Hold a frameless motor's stator true to its rotor inside a robot joint; the air gap is only 0.6 mm. Depths run back from the face that meets the front flange.

- Front flange: spigot 115.03 mm, 2 deep. Eight M5 × 20 screws on a 136 circle, starting at 22.5°, pass from behind into the reducer ahead.
- Stator: 115 × 50, from 10.5 to 60.5. Windings, 109 across, reach 67.5.
- Rear bearing 40 × 52 × 7 from 69, sliding, with a wave washer 1.2 mm thick behind it.
- Brake: face at 79, pilot bore 52 by 1.7 deep, three M5 on a 105 circle, first at 0°. Its hub, 43 across, turns with the shaft and begins at 79.2, inside the pilot.
- Three 3.2 mm phase leads side by side at 90° and a thermistor lead at 167° leave the winding rearward at radius 50.5, already attached when the stator goes in.
- Everything passes a 148 mm bore.
- Torque: 12.5 N m from the motor, 10 from the brake. 800 a year.

Concentricity decides this part. I turn it from 6061-T6 with the stator bore and rear bearing seat cut in one chucking, so they share an axis.

The stator bonds into a 115.05 mm bore and stops on a 2 mm shoulder. Peak torque puts only about 0.01 MPa on the bond. The outside is 124 mm, a 4.5 mm wall; this leaves 1.75 mm beside the M5 heads on the 136 circle. The sleeve's own flange is 146 across and 5 thick, so it passes the 148 bore.

The rear wall is 10 mm. It holds the bearing, the wave washer's floor and three M5 threads for the brake, which centres on a 1.5 mm raised pilot.

Two 12 mm slots run through the wall and open to the outside. The leads can then slide in straight with the stator and be bent outward afterwards; closed holes would mean threading them blind.

The model, in FreeCAD:

```python
"""Large motor sleeve. z = 0 is the reducer's seat; the face that meets the front flange lies at z = 48, and z runs back from there as the depths do."""

import math
import FreeCAD as App
import Part
from FreeCAD import Vector

BOND = 0.05  # gap of a bonded seat, on the diameter
TRUE_FIT = 0.02  # of the pilots and seats that centre the wave generator and the encoder rings
LEAD_IN = 0.5  # chamfer of bores and spigots
CLEAR = {3: 3.4, 4: 4.5, 5: 5.5, 6: 6.6, 8: 9, 10: 11, 12: 13.5}


class LARGE_CORE:
    bearing, lip, brake_pilot, slot = 52, 45, 52, 12


BEARING_WIDE = 7


class PRELOAD:  # wave washer behind the rear bearing, which slides in its seat
    fitted = 1.2


FRONT_RIM, FRONT_THICK, REAR_WALL = 6, 8, 10  # front flange at its rim and its hub; the sleeve's rear wall
BRAKE_SPIGOT = 1.5  # the sleeve's pilot in the brake
MOTOR_ANGLE, SENSOR_ANGLE = 90, 167  # where the phase leads and the sensors' leads run


class LARGE_GEAR:
    body, depth = 148, 42
    rear_circle, rear_m, rear_count = 136, 5, 8


class LARGE_MOTOR:
    d, stack, winding, room = 115, 50, 7, 1.5
    rim, sleeve, flange = 2.5, 124, 5


class LARGE_BRAKE:
    circle, m = 105, 5


class Sizes:
    """The sizes and levels of a joint."""


def drive(core, gear, motor, brake):
    """One size of joint. Its levels run from the reducer's seat toward the cap."""
    j = Sizes()
    j.core, j.gear, j.motor, j.brake = core, gear, motor, brake
    j.plate_d = gear.body - 2
    j.sleeve = gear.depth + FRONT_RIM
    j.stack = gear.depth + FRONT_THICK + motor.room + motor.winding
    j.wall = j.stack + motor.stack + motor.winding + motor.room
    j.brake_z = j.wall + REAR_WALL
    j.leads = motor.d / 2 - motor.rim - core.slot / 2 + 1.5  # radius at which they leave the winding, along the axis
    return j


LARGE = drive(LARGE_CORE, LARGE_GEAR, LARGE_MOTOR, LARGE_BRAKE)


def corners(points):
    """A closed outline. A third number chamfers that corner."""
    out = []
    for k, p in enumerate(points):
        if len(p) == 3:
            for q in (points[k - 1], points[(k + 1) % len(points)]):
                t = p[2] / math.dist(p[:2], q[:2])
                out.append((p[0] + (q[0] - p[0]) * t, p[1] + (q[1] - p[1]) * t))
        else:
            out.append(p)
    return out


def section(points):
    """The half section (r, z) of a round piece."""
    loop = [Vector(r, 0, z) for r, z in corners(points)]
    return Part.Face(Part.makePolygon(loop + loop[:1]))


def circle(d, count, start=0.0):
    """The places (x, y) of a bolt circle."""
    return [(d / 2 * math.cos(a), d / 2 * math.sin(a)) for a in (math.radians(start + 360 * k / count) for k in range(count))]


def drill(places, z, d, depth):
    return [Part.makeCylinder(d / 2, depth, Vector(x, y, z - depth)) for x, y in places]


def motor_screw_places(j):
    return circle(j.gear.rear_circle, j.gear.rear_count, 180 / j.gear.rear_count if j.gear.rear_count % 4 == 0 else 0)


def brake_screw_places(j):
    return circle(j.brake.circle, 3)


def sleeve_outline(j):
    m, c = j.motor, j.core
    bore, back, seat, floor = (m.d + BOND) / 2, j.stack + m.stack, (c.bearing + TRUE_FIT) / 2, j.wall + BEARING_WIDE + PRELOAD.fitted
    pilot, top = (c.brake_pilot - TRUE_FIT) / 2, j.brake_z + BRAKE_SPIGOT
    return [(bore, j.sleeve, LEAD_IN), (j.plate_d / 2, j.sleeve, LEAD_IN), (j.plate_d / 2, j.sleeve + m.flange, LEAD_IN), (m.sleeve / 2, j.sleeve + m.flange),
            (m.sleeve / 2, j.brake_z, 1), (pilot, j.brake_z), (pilot, top, 0.3), (c.lip / 2, top, 0.3), (c.lip / 2, floor), (seat, floor), (seat, j.wall, LEAD_IN),
            (m.d / 2 - m.rim + 0.5, j.wall), (m.d / 2 - m.rim + 0.5, back), (bore, back)]


def lead_slots(j):
    """Through the rear wall, and open to the outside: the phase leads and the thermistor's lead pass them straight as the stator slides in, and are then bent outward."""
    x, r, z = j.leads, j.core.slot / 2, j.wall - 0.5
    end = x + j.motor.d
    arc = Part.Arc(Vector(x, r, z), Vector(x - r, 0, z), Vector(x, -r, z)).toShape()
    sides = Part.makePolygon([Vector(x, -r, z), Vector(end, -r, z), Vector(end, r, z), Vector(x, r, z)])
    slot = Part.Face(Part.Wire([arc] + sides.Edges)).extrude(Vector(0, 0, REAR_WALL + 1))
    return [slot.rotated(Vector(0, 0, 0), Vector(0, 0, 1), angle) for angle in (MOTOR_ANGLE, SENSOR_ANGLE)]


j = LARGE

m = j.motor
sleeve = section(sleeve_outline(j)).revolve(Vector(0, 0, 0), Vector(0, 0, 1), 360)
cuts = drill(motor_screw_places(j), j.sleeve + m.flange, CLEAR[j.gear.rear_m], m.flange)
cuts += drill(brake_screw_places(j), j.brake_z, j.brake.m, REAR_WALL)
cuts += lead_slots(j)
for tool in cuts:
    sleeve = sleeve.cut(tool)

result = sleeve
Part.show(result)
```
